Between the folding joint and the motor of a drone's arm runs a straight member that also carries a leg. Measure from its inner end. The joint's sleeve, bored for 30 mm, covers the first 34 mm and is glued and held by 4 mm rivets from above and below at 14 mm. A leg clamp is centred at 116 mm and located by a 3 mm pin from below; a motor clamp 56 mm long is centred at 456 mm, with a 3 mm pin from above. Both clamps are bored for 30 mm. Three motor leads of 3.5 mm run inside. The motor pulls up with 90 N. In a hard landing the foot pushes up with 2,150 N at 106 mm, and the motor's inertia pulls down with about 450 N. Mass counts, and the arm works outdoors. The shop can't lay up composites. 400 a year.

All three neighbours grip a 30 mm round, so drawn tube is the natural choice, sawn to length and drilled. With composites ruled out, I take 7075-T6 for its yield of about 500 MPa. Left bare, this alloy corrodes readily outdoors, so the tube is anodised after drilling.

The wall is 1.2 mm, which gives a section modulus of 752 mm³.

- Thrust bends the tube most at the sleeve's mouth: 90 N × 422 mm = 38 N m, or 51 MPa.
- In a landing the worst moment there, before the motor's inertia relieves it, is 2,150 N × 72 mm = 155 N m, or 206 MPa. At the leg clamp that inertia itself bends the tube with 450 N × 340 mm = 153 N m, or 203 MPa.

The tube is 484 mm long and ends flush with the motor clamp's outer edge. It weighs about 150 g, and its 27.6 mm bore leaves ample room for the leads. The rivet hole is 4.1 mm and passes through both walls. The pins need only one wall each: a 3.1 mm hole below for the leg and one above for the motor.

The model, in CadQuery:

```python
"""Arm tube."""

import cadquery as cq

MOTOR_X = 850
BOLT_FIT = {3: 3.1, 4: 4.1}  # for bolts and rivets in tubes
DOWEL_SLIP = 3.1
TUBE_D, TUBE_WALL = 30, 1.2
FOLD_X = 382
TUBE_END = 878
HINGE_FLOOR = 12
HINGE_RIVET = 26
TUBE_START = FOLD_X + HINGE_FLOOR
LEG_X = 510
ARM_RIVET = HINGE_RIVET - HINGE_FLOOR
ARM_DOWELS = [(LEG_X - TUBE_START, -1), (MOTOR_X - TUBE_START, 1)]
diameter = TUBE_D
wall = TUBE_WALL
length = TUBE_END - TUBE_START
through = [(ARM_RIVET, BOLT_FIT[4])]
one_side = ARM_DOWELS
aside = 0

part = (
    cq.Workplane("YZ")
    .circle(diameter / 2)
    .circle(diameter / 2 - wall)
    .extrude(length)
)
for x, d in through:
    part = part.cut(
        cq.Workplane("XY").moveTo(x, aside).circle(d / 2).extrude(diameter, both=True)
    )
for x, side in one_side:
    part = part.cut(
        cq.Workplane("XY").moveTo(x, 0).circle(DOWEL_SLIP / 2).extrude(side * diameter)
    )

result = part
```
